Two 1.3 kg servomotors in a robot's elbow drive a pair of shafts on the forearm axis by toothed belts, and one support must carry both and let each belt be tensioned from the open left side. With x forward from the elbow axis, y left and z up from the forearm axis, the motors' flanges face forward at x = 36, centred at (y, z) = (−6.8, 64.9) and (54.1, 36.5), with 40 mm pilots and four M4 threads each on 70 mm; the housing's rim at y = 92 has M6 threads at x = 91, z = 15, 37 and 59, under a selected shim of about 1 mm. A pulley hub of 18 mm turns on the forearm axis from x = 38, the housing's cast roof is as low as z = 97.5 at x = 41, y = −39, a harness clip's foot needs M4 threads at x = 54 and 70, z = 14, belts pull with about 150 N, and 1,500 are made a year.

Both motors face the same way and the rim lies at right angles to their flanges, so a single bend does the job. The bracket is laser-cut from 5 mm mild steel, bent once and zinc-plated.

Slots in the foot are cut for a slide of 2 mm up or down. That tensions the belt of the upper motor, which stands almost straight above the shafts. The other motor lies mostly to the side, so the shim under the foot sets its belt. All three screws are reached from the open side. The housing's cast roof limits the plate's height: with its top edge at z = 97 the bracket could rise only 0.5 mm, too little to be sure of tightening the upper belt. The edge therefore lies at z = 94.5, which leaves 1 mm of air at full lift and 2.5 mm of steel above the motor's screw holes.

The plate is cut away below z = 33 on the inner side, where the pulley hub turns. The bend is 66 mm long. If both motors' weight, 26 N, pulls across the plate at 64 mm from it, the stress is only 6 MPa. The belts load it more: at 150 N each they twist the foot with 18 N m, which makes about 35 MPa of shear. Mild steel yields in shear at some 135 MPa, so the thickness serves stiffness. It also gives the two M4 threads in the foot 5 mm of depth.

CAD program (CadQuery, mm):

```python
"""Motor bracket. Carries the motors of axes 5 and 6."""

import math
import cadquery as cq

CLEARANCE = {4: 4.5, 6: 6.6}


def polar(r, angle, centre=(0, 0)):
    return centre[0] + r * math.cos(math.radians(angle)), centre[1] + r * math.sin(math.radians(angle))


def bolt_circle(d, count, first=0, centre=(0, 0)):
    return [polar(d / 2, first + 360 * k / count, centre) for k in range(count)]


WRIST_MOTOR_HOLES, WRIST_MOTOR_PILOT = 70, 40
ROOM_FACE = -92
BELT_CENTRES = 65.3
MOTOR_5_WAY = 96
MOTOR_6_WAY = 34
MOTOR_5, MOTOR_6 = polar(BELT_CENTRES, MOTOR_5_WAY), polar(BELT_CENTRES, MOTOR_6_WAY)
BRACKET_FACE, BRACKET_SHEET, BRACKET_TOE, BRACKET_FOOT = 36, 5, 102, (4, 70)
BRACKET_SHIM, BRACKET_SLOT = 1, 4
BRACKET_SOLE = BRACKET_SHIM - ROOM_FACE
BRACKET_TOP, BRACKET_BEND = BRACKET_SOLE + BRACKET_SHEET, BRACKET_SOLE - BRACKET_SHEET
BRACKET_PLATE = [(-39, 33), (22, 33), (22, BRACKET_FOOT[0]), *((BRACKET_BEND, z) for z in BRACKET_FOOT), (30, 94.5), (-39, 94.5)]  # the top edge clears the housing's roof by 1 at full lift
BRACKET_BOLTS = [(91, z) for z in (15, 37, 59)]
STAY_BOLTS = [(x, 14) for x in (54, 70)]
WRIST_MOTOR_BOLTS = [s for m in (MOTOR_5, MOTOR_6) for s in bolt_circle(WRIST_MOTOR_HOLES, 4, 45, m)]

t = BRACKET_SHEET
bend = (BRACKET_FACE + 2 * t, BRACKET_BEND)

# the bend and the foot
foot = (
    cq.Workplane("XY", origin=(0, 0, BRACKET_FOOT[0]))
    .moveTo(BRACKET_FACE, BRACKET_BEND)
    .threePointArc(polar(2 * t, 135, bend), (bend[0], BRACKET_TOP))
    .lineTo(BRACKET_TOE, BRACKET_TOP)
    .lineTo(BRACKET_TOE, BRACKET_SOLE)
    .lineTo(bend[0], BRACKET_SOLE)
    .threePointArc(polar(t, 135, bend), (BRACKET_FACE + t, BRACKET_BEND))
    .close()
    .extrude(BRACKET_FOOT[1] - BRACKET_FOOT[0])
)

# the plate that carries the motors
plate = (
    cq.Workplane("YZ", origin=(BRACKET_FACE, 0, 0))
    .polyline(BRACKET_PLATE)
    .close()
    .pushPoints([MOTOR_5, MOTOR_6])
    .circle(WRIST_MOTOR_PILOT / 2 + 0.1)
    .pushPoints(WRIST_MOTOR_BOLTS)
    .circle(CLEARANCE[4] / 2)
    .extrude(t)
)

# slots for the bracket's bolts and M4 holes for the stay, through the foot
openings = (
    cq.Workplane("XZ", origin=(0, BRACKET_TOP, 0))
    .pushPoints(BRACKET_BOLTS)
    .slot2D(BRACKET_SLOT + CLEARANCE[6], CLEARANCE[6], 90)
    .pushPoints(STAY_BOLTS)
    .circle(4 / 2)
    .extrude(t)
)

result = foot.union(plate).cut(openings)
```
